We need a cover for the underside of a robot arm's foot. It keeps dirt and fingers away from the wiring and comes off when the supply plug inside has to be reached. Take the foot's mounting face as datum. The foot has a round recess there, Ø154.6 and 2.5 mm deep, and inside it an opening of Ø136. Four M2.5 threads, 7 mm deep, lie in the recess floor on a 145 mm circle, at 45° to the foot's sides. The foot is bolted to a flat pedestal, so nothing may stand out past the datum. The cover carries no load beyond its own weight and a push by hand. Surroundings are 0 to 45 °C, with dust and splashes. Make it for 500 arms a year.

A flat disc does this job, so I cut it by laser from 2 mm 5052 sheet; at 500 a year a stamping die would not pay. At Ø154 it drops into the recess with 0.3 mm all round and rests on a ledge 9 mm wide.

In a recess of 2.5 mm, 2 mm of sheet lies 0.5 mm behind the mounting face. The foot therefore stands on its own machined face and never on the cover. The screw heads must stay inside as well, so the four holes are countersunk at 90° to Ø5 from below. The cone is 1.05 mm deep and runs into a 2.9 mm hole, which leaves 0.95 mm of straight wall. Thinner sheet would leave the heads little to pull on.

CAD program (CadQuery, mm):

```python
"""Floor plate. z = 0 is its underside, 0.5 mm inside the foot's mounting face; z points up into the foot."""

import cadquery as cq

CLEAR = {2: 2.4, 2.5: 2.9, 3: 3.4, 4: 4.5, 5: 5.5, 6: 6.6, 8: 9}
FLOOR_R = 77
FLOOR_T = 2
FLOOR_SCREW_R = 72.5
FLOOR_SCREWS = (4, 45)
FLOOR_M = 2.5

count, first = FLOOR_SCREWS

result = (
    cq.Workplane("XY")
    .circle(FLOOR_R)
    .extrude(FLOOR_T)
    .faces("<Z")
    .workplane(origin=(0, 0, 0))
    .polarArray(FLOOR_SCREW_R, first, 360, count)
    .cskHole(CLEAR[FLOOR_M], 2 * FLOOR_M, 90)
)
```
